A servo gearbox, shaft down, turns a steel wheel that swings bags round. The hub joins the wheel to the shaft. Heights are measured down from the gearbox's mounting face.

- Shaft: 22 mm diameter, ending at 38 mm, with a 6 × 6 × 32 mm key between 4 and 36 mm.
- The gearbox's centring rim reaches down to 3 mm.
- The mounting plate lies from 0 to 10 mm and has a 60.4 mm hole round the shaft.
- The wheel is a 4 mm steel disc whose upper face is at 38 mm. An M8 screw into the shaft's end holds it up.
- Torque: 86 N m, 172 N m at peak, reversing.
- The hub is permanently fixed to the wheel.
- 30 a year.

Room decides the outside and the key decides the steel. The hub has to reach up into the plate's 60.4 mm hole to cover the whole key, so it is 58 mm in diameter, 1.2 mm clear all round. From the wheel at 38 mm it rises 34 mm and ends at 4 mm, just short of the gearbox's rim.

At peak the key pushes with 172 N m / 11 mm = 15.6 kN. It bears on about 26 × 2.5 mm of the hub, which is 240 MPa. S235 would start to yield there, so I use S355.

The hub is turned from bar with a 22 mm bore. The keyway is broached right through, 6 mm wide and 13.8 mm from the axis. The upper edges are chamfered 0.8 mm to lead the shaft in. The lower face stays flat and is welded to the disc.

The model, in build123d:

```python
"""Turner hub. Z points up from its lower face, which lies on the wheel, 38 mm below the gearbox's mounting face."""

import functools
from collections import namedtuple
from build123d import *

YELLOW = "#eeb000 paint"
Key = namedtuple("Key", "w h length depth long")  # long: its length in a gearbox
KEYS = {22: Key(6, 6, 32, 3.5, 32), 30: Key(8, 7, 36, 4, 80), 60: Key(18, 11, 70, 7, 160)}  # DIN 6885, by shaft
HUB_CHAMFER = 0.8
WHEEL_HUB, WHEEL_KEYWAY = (58, 34, 22), 13.8  # diameter, length and bore; DIN 6885 keyway
PIECES = {}


def listed(title, **entry):
    def enter(make):
        make = functools.cache(make)
        make.title = title or make.__name__[5:].replace("_", " ").capitalize()
        PIECES[make.title] = entry if "bought" in entry else {"folder": make.__name__[5:], **entry}
        return make
    return enter


def made(finish, material="mild steel S235"):
    return listed(None, material=material, finish=finish)


def disc(d, z0, z1, points=((0, 0),), plane=Plane.XY, mode=Mode.ADD):
    with Locations(*[plane.location * Pos(x, y, (z0 + z1) / 2) for x, y in points]):
        Cylinder(d / 2, abs(z1 - z0), mode=mode)


def hole(d, z0, z1, points=((0, 0),), plane=Plane.XY):
    disc(d, z0, z1, points, plane, Mode.SUBTRACT)


def slab(w, h, z0, z1, points=((0, 0),), r=0, plane=Plane.XY, mode=Mode.ADD):
    with BuildSketch(plane.offset(z0)) as outline:
        with Locations(*points):
            RectangleRounded(w, h, r) if r else Rectangle(w, h)
    extrude(outline.sketch, z1 - z0, dir=plane.z_dir, mode=mode)


def pocket(w, h, z0, z1, points=((0, 0),), r=0, plane=Plane.XY):
    slab(w, h, z0, z1, points, r, plane, Mode.SUBTRACT)


@made(YELLOW, "structural steel S355")
def make_turner_hub():
    with BuildPart() as p:
        disc(WHEEL_HUB[0], 0, WHEEL_HUB[1])
        hole(WHEEL_HUB[2], 0, WHEEL_HUB[1])
        chamfer(p.edges().group_by(Axis.Z)[-1], HUB_CHAMFER)
        pocket(WHEEL_KEYWAY, KEYS[22].w, 0, WHEEL_HUB[1], [(WHEEL_KEYWAY / 2, 0)])
    return p.part


result = make_turner_hub()
```
